This part joins a robot hand to its arm flange and carries the power socket. We need 200 a year.

Heights count from the flange's seat; angles run from the thumb side, with the back of the hand at 90°.

- Below: a plug 42.94 across and 9 high, with M4 threads at height 5.6, at 45°, 150° and 300°. A 2 mm dowel stands 2.5 out of the seat at radius 23.5, 225°.
- Above: the hand's shoulder at height 70, with a spigot 45.94 across reaching 14.5 down. It has M3 threads at height 60, at −73°, 47° and 167°, and a 3 mm key pin at height 67, 90°, standing out to radius 25.2.
- Socket: M8 thread with a flat 3.3 below its centre, at height 23.5, 90°. It goes in from inside, with a 10 mm flange behind the wall and a nut outside.

Screw heads must lie flush. A knock on a fingertip bends it with up to 13 N m. Dry rooms.

Bending hardly matters here. A 51 mm tube with a 46 mm bore has a section modulus of about 4,400 mm³, so 13 N m gives about 3 MPa. The screw heads set the wall instead.

An M3 countersink goes 1.9 mm deep, which a 2.5 mm wall takes. An M4 countersink goes 2.65 mm deep and would break through it, so the lowest 11.5 mm is bored to only 43 mm and has a 4 mm wall. That wall also has room for the dowel's hole.

The round wall falls away by 0.22 mm at the sides of an M3 head and by 0.40 mm at an M4. With their flat faces only 0.1 mm deep, the heads' edges would stand out by up to 0.12 and 0.30 mm. So the countersinks are 7.2 mm across for M3 and 9.8 mm for M4, measured along the tube. The flat faces then sit 0.24 and 0.42 mm deep, and no edge stands out. The M4 countersinks end 0.7 mm above the tube's lower end.

I turn it from 6061 tube and anodise it black. The socket needs flat seats on a round wall, so it is spot-faced 14 mm across outside and 10.4 mm inside, with 1.6 mm left between. The hole is D-shaped, and its flat keeps the socket from turning when the nut is tightened. A notch 3.05 mm wide, open at the top, slides over the key pin and clocks the hand.

The part in build123d (millimetres):

```python
"""Wrist tube. z = 0 lies 71.5 above the flange's seat, and 1.5 above the tube's upper end."""

import math
from build123d import *

PIN_D = 2
FREE = 0.02
LEAD_IN = 0.3
CLEAR = {1.6: 1.8, 2: 2.4, 2.2: 2.5, 3: 3.4, 4: 4.5, 5: 5.5}
SUNK_HEAD = {3: (6.72, 2), 4: (8.96, 2.5)}  # ISO 10642: head, key
DOWEL_SEAT = 2.5  # locating dowels are pressed in so far, and stand out as far
TUBE_D, TUBE_BORE, TUBE_L = 51, 46, 70
RING_T = 1.5
TUBE_END = -RING_T - TUBE_L
TUBE_SCREW_Z, TUBE_SCREW_ANGLES, TUBE_SCREW_SUNK = -11.5, (-73, 47, 167), {3: 0.24, 4: 0.42}  # sunk by more than the round wall falls away at the heads' sides
TUBE_KEY_Z = -4.5
TUBE_NOTCH_W = 3.05
FOOT_BORE = 43
FOOT_L = 11.5
FLANGE_SCREW_Z = 5.6
FLANGE_SCREW_ANGLES = (45, 150, 300)
SOCKET_Z, SOCKET_SEAT, SOCKET_SEAT_D, SOCKET_WALL, SOCKET_PLAY = -48, 24.7, 14, 1.6, 0.1  # the tube is spot-faced on both sides
SOCKET_THREAD = 8
SOCKET_FLAT = 3.3
SOCKET_FLANGE_D = 10


def polar(r, degrees):
    return r * math.cos(math.radians(degrees)), r * math.sin(math.radians(degrees))


UP, DOWN = (Align.CENTER, Align.CENTER, Align.MIN), (Align.CENTER, Align.CENTER, Align.MAX)


def facing(origin, way):
    """A place whose z points that way."""
    return Plane(origin, z_dir=way).location


SOCKET = Plane((0, SOCKET_SEAT, SOCKET_Z), x_dir=(1, 0, 0), z_dir=(0, 1, 0)).location


def radial(z, r, angles=TUBE_SCREW_ANGLES):
    """Places round the tube, z pointing outward."""
    return [facing((*polar(r, angle), z), (*polar(1, angle), 0)) for angle in angles]


def turned(profile):
    """A solid of revolution about z through (diameter, z)."""
    with BuildPart(mode=Mode.PRIVATE) as body:
        with BuildSketch(Plane.XZ):
            Polygon(*[(d / 2, z) for d, z in profile], align=None)
        revolve(axis=Axis.Z)
    return body.part


ARM_DOWEL_ANGLE = 225
FLANGE_DOWEL = polar((TUBE_D + FOOT_BORE) / 4, ARM_DOWEL_ANGLE)
TUBE_DOWEL, TUBE_DOWEL_L = facing((*FLANGE_DOWEL, TUBE_END), (0, 0, -1)), DOWEL_SEAT + 1
TUBE_SCREWS = {3: radial(TUBE_SCREW_Z, TUBE_D / 2), 4: radial(TUBE_END + FLANGE_SCREW_Z, TUBE_D / 2, FLANGE_SCREW_ANGLES)}
TUBE_INSIDE = [(TUBE_BORE + 2 * LEAD_IN, -RING_T), (TUBE_BORE, -RING_T - LEAD_IN), (TUBE_BORE, TUBE_END + FOOT_L + 1.5), (FOOT_BORE, TUBE_END + FOOT_L)]
SOCKET_INNER_SEAT_D = SOCKET_FLANGE_D + 0.4

top = -RING_T
with BuildPart() as tube:
    add(turned([*TUBE_INSIDE, (FOOT_BORE, TUBE_END), (TUBE_D - 2 * LEAD_IN, TUBE_END), (TUBE_D, TUBE_END + LEAD_IN), (TUBE_D, top - LEAD_IN), (TUBE_D - 2 * LEAD_IN, top)]))
    for d, places in TUBE_SCREWS.items():
        with Locations(*places):
            CounterSinkHole(CLEAR[d] / 2, SUNK_HEAD[d][0] / 2 + TUBE_SCREW_SUNK[d], depth=5, counter_sink_angle=90)
    with Locations(TUBE_DOWEL):
        Hole((PIN_D + FREE) / 2, depth=TUBE_DOWEL_L)
    with BuildSketch(Plane.XZ):  # the key's notch
        with Locations((0, top)):
            SlotCenterToCenter(2 * (top - TUBE_KEY_Z + 0.3), TUBE_NOTCH_W, rotation=90)
    extrude(amount=-TUBE_D, mode=Mode.SUBTRACT)
    with Locations(SOCKET):
        Cylinder(SOCKET_SEAT_D / 2, 3, align=UP, mode=Mode.SUBTRACT)
        with Locations((0, 0, -SOCKET_WALL)):
            Cylinder(SOCKET_INNER_SEAT_D / 2, 3, align=DOWN, mode=Mode.SUBTRACT)
    with BuildSketch(Plane(SOCKET)):  # its flat keeps the socket from turning
        Circle(SOCKET_THREAD / 2 + SOCKET_PLAY)
        with Locations((0, SOCKET_FLAT + SOCKET_PLAY)):
            Rectangle(SOCKET_THREAD, 2, align=(Align.CENTER, Align.MIN), mode=Mode.SUBTRACT)
    extrude(amount=-3, mode=Mode.SUBTRACT)

result = tube.part
```
